We need 300,000 lids a year for a steam-sterilised pipette tip box. Sizes in mm from the centre of the base's flange top: x to the front, y lengthwise, z up.
- Base lip: 89×125 outside, 1.6 high, outer edge chamfered 0.6, but square over the front 40.6, where the lid's wall lands on it. The flange is absent over the front 44.
- Base forks: 7 wide, bore Ø2.7, mouth 1.7 facing up, at x −48.7, y ±35, z 0.
- Base brackets: noses at x −53.3, z −15, stopping the lid's wall at 180°.
- Base tab: z 0 to 1.6; eye Ø3.3 at (46.4, −3.2); peg Ø2.6 at (46.5, 3.2), up to z 5.5, barb reaching x 48.4 at z 3.55.
- Base tongue: x 43.3–43.8, y 0.4 to 19.6, z to 2.4.
- Base rebate, inside the lip, for a like tongue on the lid: out to x 44.0 at its top, y −20 to 0, z 0.6 to 1.6.
- Latching: one hand, 20 N or less, unloaded when shut.
- Tip collars reach z 20.6.
- Box above: foot rim 82.4×118.4 inside, 0.8 high.
- Label: 15×35.
- Contents visible; 121 °C, ethanol, bleach.

The collars set the depth: a roof 23.6 mm up, 1.2 mm thick, leaves at least 1.4 mm over them. Clear medical PP stands the steam and shows the tips; it is injection-moulded.

The rim laps the base's lip with 0.3 mm of play, and a 0.6 mm chamfer inside it guides it on while the latch holds the walls askew. At the latch, where the rim stops, a rebate takes the base's tongue.

Two 2.4 mm pins snap into the forks. Lugs 7.6 mm apart leave 0.3 mm at either side of each fork. The thumb tab has an eye for the base's peg and a barbed peg of its own, which reaches 0.35 mm past the edge of the base's eye. A notch lets the mould form that barb without a slide.

On the roof, four corner ridges 0.8 mm high fit inside the next box's foot, and a 17 × 42 mm panel takes the label.

The part in FreeCAD (millimetres):

```python
"""Lid. z = 0 is the underside of the rim."""

import FreeCAD as App
import Part
from FreeCAD import Vector
from math import acos, atan2, cos, hypot, radians, sin, sqrt, tan

WALL, DRAFT, PLAY = 1.2, 1.5, 0.3
RIB_DRAFT = 0.6
SHUT_OFF = 3
CASE_W, CASE_L, CASE_R, EDGE_R = 89, 125, 6.5, 1.5
LID_H = 22
LAP = 1.6  # the lid's rim comes down this far over the base's lip, onto its flange
RIM, RIM_GAP = WALL + PLAY, 44  # rim and flange stand out from the wall, except at the latch
TONGUE_L, TONGUE_T, TONGUE_H, TONGUE_SLOPE, TONGUE_PLAY = 20, 0.5, 0.8, 15, 0.2  # there each half has a tongue that laps the other's wall
LIP_LEAD = 0.6  # chamfers on the lip and inside the rim, which meet while the latch holds the walls askew
RIDGE_H, RIDGE_W, RIDGE_ARM, RIDGE_IN, RIDGE_R = 0.8, 1, 8, 3.6, 0.3
PANEL_W, PANEL_L, PANEL_R, PANEL_AT, PANEL_DEPTH = 17, 42, 2.5, (22.5, 28), 0.2
DIMPLE_D, DIMPLE_DEPTH, DIMPLE_SLOPE = 5, 0.4, 60
GATE_D, PIP_H = 1.5, 0.3  # a hot tip leaves a pip in the lid's dimple and one under the base's floor
ROOF = LAP + LID_H
TAB_R, TAB_FLANK, TAB_SLOPE = 3.4, 20, 16
EYE_D, EYE_X, LATCH_Y = 3.3, CASE_W / 2 + 1.9, 3.2
PEG_D, PEG_H, PEG_NOSE, PEG_PLAY = 2.6, 3.9, 0.4, 0.25
PEG_X = EYE_X + (EYE_D - PEG_D) / 2 - PEG_PLAY
BARB, BARB_R, LEAD_IN, HOLD = 0.35, 1, 25, 45  # each reaches BARB past the edge of its eye
CREST = LAP + BARB / tan(radians(HOLD))
HINGE_Y, HINGE_OUT = 35, 4.2
HINGE_X = -CASE_W / 2 - HINGE_OUT
PIN_D, LUG_R, LUG_T, LUG_H = 2.4, 2.2, 1.6, 7
FORK_W = 7
UP = Vector(0, 0, 1)


def rounded_rectangle(width, length, radius, z):
    x, y = width / 2 - radius, length / 2 - radius
    corners = [(x, y, 0), (-x, y, 90), (-x, -y, 180), (x, -y, 270)]
    arcs = [Part.makeCircle(radius, Vector(cx, cy, z), UP, a, a + 90) for cx, cy, a in corners]
    edges = []
    for arc, following in zip(arcs, arcs[1:] + arcs[:1]):
        edges += [arc, Part.makeLine(arc.Vertexes[-1].Point, following.Vertexes[0].Point)]
    return Part.Wire(edges)


def case_block(z0, z1, grow=0, edge=0, draft=DRAFT):
    """The case's outline, drawn with draft from z0 to z1, where its edge may be rounded."""
    sections = []
    for z in (z0, z1):
        out = grow - (z - z0) * tan(radians(draft))
        sections.append(rounded_rectangle(CASE_W + 2 * out, CASE_L + 2 * out, CASE_R + out, z))
    block = Part.makeLoft(sections, True, True)
    if edge:
        block = block.makeFillet(edge, [e for e in block.Edges if e.CenterOfMass.z > z1 - 0.01])
    return block


def ridge(z0, z1, inset, arm):
    """A low rim that rises from z0 to z1; only its four corners."""
    width, length = CASE_W - 2 * inset, CASE_L - 2 * inset
    radius = CASE_R - inset
    x, y = width / 2 - radius, length / 2 - radius

    def section(z, lean):
        outer, inner = radius - lean, radius - RIDGE_W + lean
        end_x, end_y = width / 2 - arm + lean, length / 2 - arm + lean
        a, b, c, d, e, f, g, h = [Vector(px, py, z) for px, py in (
            (x + outer, y), (x, y + outer), (end_x, y + outer), (end_x, y + inner),
            (x, y + inner), (x + inner, y), (x + inner, end_y), (x + outer, end_y))]
        outer_mid = Vector(x + outer * sqrt(0.5), y + outer * sqrt(0.5), z)
        inner_mid = Vector(x + inner * sqrt(0.5), y + inner * sqrt(0.5), z)
        return Part.Wire(
            [Part.Arc(a, outer_mid, b).toShape()]
            + Part.makePolygon([b, c, d, e]).Edges
            + [Part.Arc(e, inner_mid, f).toShape()]
            + Part.makePolygon([f, g, h, a]).Edges
        )

    corner = Part.makeLoft([section(z0, 0), section(z1, (z1 - z0) * tan(radians(DRAFT)))], True, True)
    corner = corner.makeFillet(RIDGE_R, [e for e in corner.Edges if e.CenterOfMass.z > z1 - 0.01])
    corners = [corner, corner.mirror(Vector(), Vector(1, 0, 0))]
    corners += [c.mirror(Vector(), Vector(0, 1, 0)) for c in corners]
    return Part.makeCompound(corners)


def rim_gap(z):
    """What rim and flange lack at the latch; their ends are rounded."""
    y, height = RIM_GAP / 2 + RIM, LAP + RIM
    gap = Part.makeBox(4 * RIM, 2 * y, 2 * height, Vector(CASE_W / 2 - 2 * RIM, -y, z - height))
    return gap.cut([Part.makeCylinder(RIM, 2 * height, Vector(CASE_W / 2, end, z - height)) for end in (-y, y)])


def tongue(play=0):
    """The base's, on z = 0 behind its tab's flank, where the latch springs the lid's wall away from it; with play, its rebate in the lid.
    The lid's is the same, turned over."""
    x, width, height = CASE_W / 2 - WALL - play, TONGUE_T + 2 * play, TONGUE_H + play
    reach = TONGUE_L / 2 - 2 * (TONGUE_PLAY - play)
    y = TONGUE_L / 2 - reach
    profile = Part.makePolygon([
        Vector(x, y, 0),
        Vector(x + width, y, 0),
        Vector(x + width - height * tan(radians(TONGUE_SLOPE)), y, height),
        Vector(x + height * tan(radians(DRAFT)), y, height),
        Vector(x, y, 0),
    ])
    return Part.Face(profile).extrude(Vector(0, 2 * reach, 0))


def barb():
    """A double cone about its crest on z = 0: the lead-in above, the holding face below."""
    flank = 2 * BARB
    top, bottom = flank / tan(radians(LEAD_IN)), -flank / tan(radians(HOLD))
    holding = Part.makeCone(BARB_R - flank, BARB_R, -bottom, Vector(0, 0, bottom))
    return holding.fuse(Part.makeCone(BARB_R, BARB_R - flank, top))


def barb_window():
    """The notch in the tab under the barb, through which the mould reaches the holding face"""
    sections = []
    for z in (-LAP, CREST):
        grow = (CREST - z) * tan(radians(SHUT_OFF))
        x0, x1 = PEG_X - grow, PEG_X + TAB_R + grow
        y0, y1 = LATCH_Y - BARB_R - grow, LATCH_Y + BARB_R + grow
        sections.append(Part.makePolygon([
            Vector(x0, y0, z), Vector(x1, y0, z), Vector(x1, y1, z), Vector(x0, y1, z), Vector(x0, y0, z)]))
    return Part.makeLoft(sections, True, True)


def thumb_tab(draft):
    """The base's tab, its top face on z = 0 and its peg pointing up; the lid's is the same, turned over, with the opposite draft."""
    lean = LAP * tan(radians(draft))
    slope = radians(TAB_SLOPE)

    def outline(radius, z):
        nose = Part.makeCircle(radius, Vector(EYE_X, -LATCH_Y, z), UP, -90, TAB_SLOPE)
        start, end = nose.Vertexes[0].Point, nose.Vertexes[-1].Point
        tail = end + Vector(-sin(slope), cos(slope), 0) * TAB_FLANK
        return Part.Wire([nose] + Part.makePolygon([end, tail, Vector(tail.x, start.y, z), start]).Edges)

    tab = Part.makeLoft([outline(TAB_R - lean, -LAP), outline(TAB_R, 0)], True, True)
    eye = Part.makeCone(EYE_D / 2 + lean, EYE_D / 2, LAP, Vector(EYE_X, -LATCH_Y, -LAP))
    tab = tab.cut([eye, barb_window()])

    root = Part.makeCylinder(PEG_D / 2, LAP, Vector(PEG_X, LATCH_Y, -LAP))
    peg = Part.makeCone(PEG_D / 2, PEG_D / 2 - PEG_H * tan(radians(RIB_DRAFT)), PEG_H, Vector(PEG_X, LATCH_Y, 0))
    peg = peg.makeChamfer(PEG_NOSE, [e for e in peg.Edges if e.CenterOfMass.z > PEG_H - 0.01])
    tab = tab.fuse(root).fuse(peg)
    tab = tab.fuse(barb().translated(Vector(EYE_X + EYE_D / 2 + BARB - BARB_R, LATCH_Y, CREST)))
    return tab.removeSplitter()


def pin_and_lugs():
    span = FORK_W + 2 * PLAY + LUG_T
    x = HINGE_OUT + PLAY
    touch = atan2(LUG_H, x) + acos(LUG_R / hypot(x, LUG_H))  # where the lug's back meets its round end
    start = Vector(LUG_R * cos(touch), -LUG_T, LUG_R * sin(touch))
    end = Vector(LUG_R, -LUG_T, 0)
    back = Part.makePolygon([
        end,  # clears the flange
        Vector(x + PLAY, -LUG_T, 0),
        Vector(x + PLAY, -LUG_T, LUG_H),
        Vector(x, -LUG_T, LUG_H),
        start,
    ])
    profile = Part.Wire([Part.Arc(start, Vector(0, -LUG_T, -LUG_R), end).toShape()] + back.Edges)
    lug = Part.Face(profile).extrude(Vector(0, 2 * LUG_T, 0))

    height = 2 * LUG_H
    thick, thin = LUG_T / 2, LUG_T / 2 - height * tan(radians(RIB_DRAFT))
    section = [(-thin, -height), (thin, -height), (thick, 0), (thin, height), (-thin, height), (-thick, 0), (-thin, -height)]
    slab = Part.Face(Part.makePolygon([Vector(-2 * LUG_H, y, z) for y, z in section]))
    lug = lug.common(slab.extrude(Vector(4 * LUG_H, 0, 0)))

    pin = Part.makeCylinder(PIN_D / 2, span, Vector(0, -span / 2, 0), Vector(0, 1, 0))
    return pin.fuse([lug.translated(Vector(0, y, 0)) for y in (-span / 2, span / 2)]).removeSplitter()


def dimple(z):
    bottom_r = DIMPLE_D / 2 - DIMPLE_DEPTH * tan(radians(DIMPLE_SLOPE))
    return Part.makeCone(bottom_r, DIMPLE_D / 2, DIMPLE_DEPTH, Vector(0, 0, z - DIMPLE_DEPTH))


def lid_room():
    room = case_block(0, ROOF - WALL, -WALL, EDGE_R - WALL)
    room = room.fuse([case_block(0, LAP, PLAY), case_block(0, LAP, PLAY + LIP_LEAD, draft=45)])  # takes the base's lip
    room = room.fuse(tongue(TONGUE_PLAY).translated(Vector(0, 0, LAP))).removeSplitter()
    return room.cut(dimple(ROOF - WALL))


lid = case_block(0, LAP + RIM, RIM, WALL / 2)  # rim
lid = lid.cut(rim_gap(0))
lid = lid.fuse(case_block(0, ROOF, edge=EDGE_R))  # cap
lid = lid.fuse(ridge(ROOF, ROOF + RIDGE_H, RIDGE_IN, RIDGE_ARM))
lid = lid.fuse([pin_and_lugs().translated(Vector(HINGE_X, y, 0)) for y in (HINGE_Y, -HINGE_Y)]).removeSplitter()
lid = lid.cut(lid_room()).cut(dimple(ROOF))

turned_over = App.Placement(Vector(0, 0, LAP), App.Rotation(Vector(1, 0, 0), 180)).toMatrix()
lid = lid.fuse([thumb_tab(RIB_DRAFT).transformed(turned_over), tongue().transformed(turned_over)])
lid = lid.fuse(Part.makeCylinder(GATE_D / 2, 2 * PIP_H, Vector(0, 0, ROOF - DIMPLE_DEPTH - PIP_H)))

panel = Part.Face(rounded_rectangle(PANEL_W, PANEL_L, PANEL_R, ROOF - PANEL_DEPTH)).extrude(Vector(0, 0, PANEL_DEPTH))
lid = lid.cut(panel.translated(Vector(PANEL_AT[0], PANEL_AT[1], 0)))

result = lid.removeSplitter()
Part.show(result)
```
